The left shoulder of a toy robot is a hollow shell, split into front and back, that turns on a toothed hub when a child poses the arm. This is the front half. Datum: the shoulder axis and the hub flange's inner face; distances run outward.

- Hub: 12 mm journal inside the datum; flange 20 mm across and 2.5 mm thick, with two lugs reaching 12.4 mm, 8.8 mm wide; 9 mm nose from 14.3 to 17.7 mm.
- Toothed disc: 21 mm across flats, back at 5.75 mm. It turns with the shell and slides 0.7 mm outward against a spring.
- Push-on washer: 16 mm across and 0.3 mm thick, on the nose from 14.3 mm. It holds the spring, and takes a push on the arm.
- Range 90 degrees, from hanging to straight forward. When the arm hangs, the lugs point to the front and the back. The end stops take 5 N m, shared with the back half.
- Upper arm: a 34 × 31 mm flange from 20.2 to 22.2 mm, which must not pull out.
- Screws from behind, 2.6 mm: 11 mm out and 24 mm up; 12 mm out and 25 mm down.
- A 13.8 mm cap, 25 mm out and 12 mm up.
- 60,000 a year.

The hub, disc and spring arrive as one unit, so the shell only has to bear, guide and stop them. Ribs that rise from the wall toward the split do all three, and a plain mould can form them. The part is injection moulded ABS with 2 mm walls.

One rib carries the journal behind the flange. A U-shaped housing with round corners carries the nose, and guides that run on from it stand 21.4 mm apart beside the disc's flats, so it slides but can't turn. Two pads in the housing stand 0.2 mm beyond the push-on washer and meet it when the arm is pushed in.

At each end of the range one lug lies flat on a stop in this half and the other on one in the back half. The stops work about 11 mm from the axis: 5 N m / 22 mm = 227 N each. On the smaller contact, 2.8 × 2.3 mm, that is 35 MPa, high for ABS and worth a test.

A further rib traps the upper arm's flange. Two bosses take the screws, and a round boss in front has a recess for the cap.

The model, in CadQuery:

```python
"""Left armour front. The shoulder axis is the x axis, and the hub flange's inner face, from which the brief measures, lies at x = 54.
z is up, and the front faces -y."""

import math
import cadquery as cq

Y = cq.Vector(0, 1, 0)
ELBOW_X = 127
WALL, RIB, DRAFT, PIN_DRAFT = 2, 1.4, 0.7, 0.55
PLAY = 0.15
SEAM = 37  # a round face starts at this angle, clear of the partings
DEEP = 45  # further than any wall stands from its parting
BOSS = 5.5
PILOT = 2.1
SPIGOT = 1
PLATE = 1.8  # the floor under the cap's recess
ROOT = 0.7  # radius of inside corners at the roots of ribs and thin walls
CAP_D, CAP_RING, CAP_SUNK = 14, 18.5, 2.7
ARMOUR_SEAT = 54
ELBOW_FACE = -21
JOURNAL = 12
NOSE_TIP = 9
DETENT_TOOTH = 0.7
DETENT_THICK = 2.5
DETENT_FLATS = 21
LUG_REACH = 12.4
LUG_WIDE = 8.8
STOP_THICK = 2.8
SPRING_FITTED = 8.5
DISC_BACK = 2 * DETENT_THICK + DETENT_TOOTH + 0.05
RETAINER = (16, 0.3, 0.8)  # a push-on washer on the nose keeps the spring squeezed: outside, thickness, height of its teeth
NOSE_STEP = DISC_BACK + SPRING_FITTED
NOSE_RIB = NOSE_STEP + RETAINER[2] + 0.35
GUIDE_START, GUIDE_COVE = 7, 1.2  # the disc's guides have round roots from here on, and meet the nose's bearing in this radius
SHOULDER_CAP = (79, 12, 32.5)  # x, z, height over the parting
ARM_ROOT = 74
ARMOUR_SCREWS = ((65, 0, 24), (66, 0, -25))

# A form: the axis along which it runs, its rows of (place, lowest, highest, half depth, fullness), and which of its ends are open
ARMOUR = ("z", ((-39, 62, 71, 5, 2.2), (-36, 56, 78, 13, 2.3), (-25, 53, 85, 23, 2.6), (-5, 53, 91, 29, 2.8),
                (12, 53, 95, 29, 2.8), (25, 55, 95, 24, 2.6), (32, 60, 89, 15, 2.3), (35, 69, 80, 5, 2.1)), (False, False))
FIN = ("z", ((4, 76, 90, 10, 2.2), (18, 76, 98, 16, 2.2), (30, 78, 103, 13, 2.2), (37, 89, 104, 8, 2.2), (41, 97, 102, 2.5, 2.2)), (False, False))
ARMOUR_COLLAR = ("x", ((51, -21, 23, 21, 2.2), (53, -24, 26, 24, 2.2), (62, -24, 26, 24, 2.2)), (False, True))
UPPER_ARM = ("x", ((ARM_ROOT, -15, 14, 13, 2.3), (83, -21, 14, 14, 2.3), (92, -33, 11, 14.5, 2.3), (100, -40, 0, 14.5, 2.3),
                   (ELBOW_X + ELBOW_FACE - 0.2, -40, -11, 13, 2.2)), (True, False))
ARMOUR_FORMS = (ARMOUR, FIN, ARMOUR_COLLAR)


def running(rows):
    """How far each row lies from the first one, along the skin."""
    run = [0]
    for a, b in zip(rows, rows[1:]):
        run.append(run[-1] + math.hypot(b[0] - a[0], max(abs(q - p) for p, q in zip(a[1:4], b[1:4]))))
    return run


def contour(rows, count=160):
    """Fine rows on curves that pass through the given ones and never overshoot them."""
    starts, fine = running(rows), []
    steps = [b - a for a, b in zip(starts, starts[1:])]
    rates = [[(q - p) / h for p, q in zip(a, b)] for a, b, h in zip(rows, rows[1:], steps)]
    slopes = [rates[0], *([2 * p * q / (p + q) if p * q > 0 else 0 for p, q in zip(a, b)] for a, b in zip(rates, rates[1:])), rates[-1]]
    for s in (starts[-1] * i / count for i in range(count + 1)):
        k = min(sum(start <= s for start in starts), len(steps)) - 1
        t, h = (s - starts[k]) / steps[k], steps[k]
        fine.append([(1 + 2 * t) * (1 - t) ** 2 * a + t * (1 - t) ** 2 * h * p + t * t * (3 - 2 * t) * b + t * t * (t - 1) * h * q
                     for a, b, p, q in zip(rows[k], rows[k + 1], slopes[k], slopes[k + 1])])
    return fine


def between(rows, keys, key):
    k = min(max(sum(other <= key for other in keys), 1), len(keys) - 1)
    t = min(max((key - keys[k - 1]) / (keys[k] - keys[k - 1]), 0), 1)
    return [a + (b - a) * t for a, b in zip(rows[k - 1], rows[k])]


def row_at(fine, u, inset=0):
    """The row at u of the surface that lies inset below the skin."""
    places = [r[0] for r in fine]
    ball = [(between(fine, places, u + inset * math.sin(a)), inset * math.cos(a)) for a in (math.radians(k) for k in range(-90, 91, 5))]
    least, most = (min, max) if inset > 0 else (max, min)
    return [u, most(r[1] + d for r, d in ball), least(r[2] - d for r, d in ball), least(r[3] - d for r, d in ball), between(fine, places, u)[4]]


def height(form, u, v, inset=0):
    """How far the skin stands from the parting, over a point of it."""
    _, v0, v1, high, n = row_at(contour(form[1]), u, inset)
    out = (2 * v - v0 - v1) / (v1 - v0)
    return high * max(1 - abs(out) ** n, 0) ** (1 / n)


def arch(axis, row, tilt, sink, lean):
    """Half a section, standing on the parting. Its flanks lean in and its plane tilts, for draft."""
    u, v0, v1, high, n = row
    mid, wide = (v0 + v1) / 2, (v1 - v0) / 2
    lean, points = min(lean * high, 0.3 * wide), []

    def spot(v, h):
        along = u + tilt * h
        return cq.Vector(along, -h, v) if axis == "x" else cq.Vector(v, -h, along)

    turns = [(math.cos(t) ** (2 / n), math.sin(t) ** (2 / n)) for t in (math.pi / 2 * k / 60 for k in range(60))] + [(0, 1)]
    for way in (-1, 1):
        fine = [(mid + way * (wide - lean * s) * c, high * s) for c, s in turns]
        run = running(fine)
        points.append([spot(*between(fine, run, run[-1] * k / 7)) for k in range(8)])
    points = [spot(v0 - lean * sink / high, -sink), *points[0][1:], *points[1][-2:0:-1], spot(v1 + lean * sink / high, -sink)]
    ways = [(spot(lean, high) - spot(0, 0)).normalized() * (points[1] - points[0]).Length,
            (spot(lean, 0) - spot(0, high)).normalized() * (points[-1] - points[-2]).Length]
    return cq.Wire.assembleEdges([
        cq.Edge.makeSpline(points, ways, parameters=list(range(len(points))), scale=False),
        cq.Edge.makeLine(points[-1], points[0]),
    ])


def half(form, inset=0, sink=0, past=0):
    """The solid front half of a form, inset below the skin. It sinks through the parting and runs past its open ends."""
    axis, given, open_ends = form
    first, last = (given[k][0] + way * (-past if is_open else inset) for k, way, is_open in zip((0, -1), (1, -1), open_ends))
    skin = contour(given)
    fine = [row_at(skin, first + (last - first) * (1 - math.cos(math.pi * k / 80)) / 2, inset) for k in range(81)]
    fine = [r for r in fine if r[2] - r[1] > 3 and r[3] > 1.5]
    run = running(fine)
    count, slope = min(3 * len(given) - 4, 18), math.tan(math.radians(1.2))
    rows = [between(fine, run, run[-1] * k / (count - 1)) for k in range(count)]
    tilts = [slope * (1 - 2 * k / (count - 1)) for k in range(count)]
    return cq.Solid.makeLoft([arch(axis, row, tilt, sink, 2 * slope) for row, tilt in zip(rows, tilts)])


def upright(at):
    """A workplane whose y axis points to the front, away from the parting."""
    return cq.Workplane(cq.Plane(at, (1, 0, 0), (0, 0, -1)))


def cone(at, d, length, draft):
    """A round of diameter d at its foot, which swells by the draft (or narrows, if that is negative)."""
    foot = cq.Vector(*at)
    top = d / 2 + length * math.tan(math.radians(draft))
    return cq.Solid.makeCone(d / 2, top, length, foot, -Y).rotate(foot, foot - Y, SEAM)


def rib(xs, zs, start=-2, end=DEEP, draft=DRAFT):
    """A block from start to end over the parting. It has its sizes at its foot, and swells by the draft."""
    wide, high, long = abs(xs[1] - xs[0]), end - start, abs(zs[1] - zs[0])
    swell = high * math.tan(math.radians(draft))
    return upright((sum(xs) / 2, -start, sum(zs) / 2)).wedge(
        wide, high, long, -swell, -swell, wide + swell, long + swell, centered=(True, False, True))


def turned(at, points):
    """A solid of revolution about the line through at that points to the front, from (radius, height) points."""
    return upright(at).transformed(rotate=(0, SEAM, 0)).polyline(points).close().revolve(360, (0, 0, 0), (0, 1, 0))


def ribbed(room, wall):
    """A room less the rib that stands in it, with round roots."""
    rest = cq.Compound.makeCompound(room.cut(wall).Solids())
    corners = cq.Compound.makeCompound(wall.Edges())
    roots = []
    for edge in rest.Edges():
        middle = edge.positionAt(0.5)
        place = cq.Vertex.makeVertex(*middle.toTuple())
        # the room's mouth lies at y = 1, and stays sharp
        if middle.y < 0.99 and wall.distance(place) < 0.01 and corners.distance(place) > 0.01:
            roots.append(edge)
    return rest.fillet(ROOT, roots)


def corners_at(body, x):
    """The long edges of a rib that stand at x."""
    return body.edges().filter(lambda e: e.Length() > DEEP and abs(e.Center().x - x) < 1)


def detent_housing(seat):
    """A U with round corners: the nose's bearing, and the disc's guides where they join it."""
    flat, start, end = DETENT_FLATS / 2 + 0.2, seat + GUIDE_START, seat + NOSE_RIB
    outside = rib((start, end + WALL), (-flat - RIB, flat + RIB))
    pocket = rib((seat, end), (-flat, flat), draft=-DRAFT)
    outside = corners_at(outside, end + WALL).fillet(GUIDE_COVE + RIB)
    pocket = corners_at(pocket, end).fillet(GUIDE_COVE)
    return corners_at(outside.cut(pocket), start).fillet(0.5)


def detent_ribs(seat):
    """The flange's seat, the disc's guides, and this half's stop for each end of the range.
    At either end both lugs lie flat on a stop, and the two stops share 5 N m."""
    flat, flank, xs = DETENT_FLATS / 2 + 0.2, LUG_WIDE / 2, (seat - 3, seat + DETENT_THICK + 0.1)
    stops = [rib(xs, (flank + 0.05, flank + STOP_THICK), LUG_REACH - 3),
             rib(xs, (LUG_REACH - STOP_THICK, LUG_REACH), flank + 0.02)]
    pads = [rib((seat + NOSE_STEP + RETAINER[1] + 0.2, seat + NOSE_RIB + 1), (s * 5.4, s * 7.4)) for s in (1, -1)]  # take a push on the retainer's flat
    free = rib((seat + 3.2, seat + GUIDE_START + 1), (-flat, -flat - RIB))
    joined = rib((seat + 2, seat + GUIDE_START + 1), (flat, flat + RIB))  # one guide runs into the stop
    joined = joined.cut(rib((seat + 1, seat + 3.2), (-DEEP, DEEP), end=flank + 0.3, draft=-DRAFT))
    return [rib((seat - 4, seat - 0.12), (-8.5, 8.5)), *stops, *pads, free, joined]


keep = [body.val() for body in detent_ribs(ARMOUR_SEAT)]
walls = [
    detent_housing(ARMOUR_SEAT).val(),
    rib((ARM_ROOT + 2.6, ARM_ROOT + 2.6 + RIB), (-20, 18)).val(),
    *(cone((x, 2, z), BOSS, DEEP, DRAFT) for x, _, z in ARMOUR_SCREWS),
]

# The room inside the half shell, less the ribs and bosses that stand in it
first, *rest = [half(form, WALL, 1, 1) for form in ARMOUR_FORMS]
room = first.fuse(*rest)
for wall in walls:
    room = ribbed(room, wall)
room = room.cut(*keep)

# A round boss for a cap: the boss, the room under it, and the recess in it
cap_x, cap_z, top = SHOULDER_CAP
cap_at = (cap_x, 0, cap_z)
boss = turned(cap_at, [(0, 3), (CAP_RING / 2 + 0.4, 3), (CAP_RING / 2, top - 0.7), (CAP_RING / 2 - 0.7, top), (0, top)])
recess = turned(cap_at, [(0, top - CAP_SUNK), (CAP_D / 2, top - CAP_SUNK), (CAP_D / 2, top - 0.3), (CAP_D / 2 + 0.4, top + 0.1), (0, top + 0.1)])
cap_room = cone((cap_x, -1, cap_z), CAP_D + 1, top - CAP_SUNK - PLATE - 1, -DRAFT).cut(*keep, *walls)

first, *rest = [half(form) for form in ARMOUR_FORMS]
armour = cq.Workplane(obj=first.fuse(*rest, boss.val())).cut(room)

# Ports for the journal, the nose and the upper arm
armour = (
    armour
    .cut(cq.Workplane("YZ", origin=(ARMOUR_SEAT + 1, 0, 0)).circle((JOURNAL + 0.25) / 2).extrude(-5))
    .cut(cq.Workplane("YZ", origin=(ARMOUR_SEAT + NOSE_RIB - 1, 0, 0)).circle((NOSE_TIP + 0.2) / 2).extrude(3.6))
    .cut(half(UPPER_ARM, -PLAY, 0.5, 0.4))
    .cut(recess)
    .cut(cap_room)
)

# Each boss enters its well, which lines the halves up; pilots are cored down to the wall
r, slope = PILOT / 2 + 0.03, math.tan(math.radians(PIN_DRAFT))
for at in ARMOUR_SCREWS:
    deep = min(height(ARMOUR, at[2], at[0], WALL + 0.6), 22)
    spigot = turned(at, [(0, 1), (2.6, 1), (2.6, 0.3 - SPIGOT), (2.3, -SPIGOT), (0, -SPIGOT)])
    pilot = turned(at, [(0, -2), (1.4, -2), (1.4, -SPIGOT), (r, 0.4 - SPIGOT), (r - slope * (deep + 0.6), deep), (0, deep)])
    armour = armour.union(spigot).cut(pilot)

result = armour
```
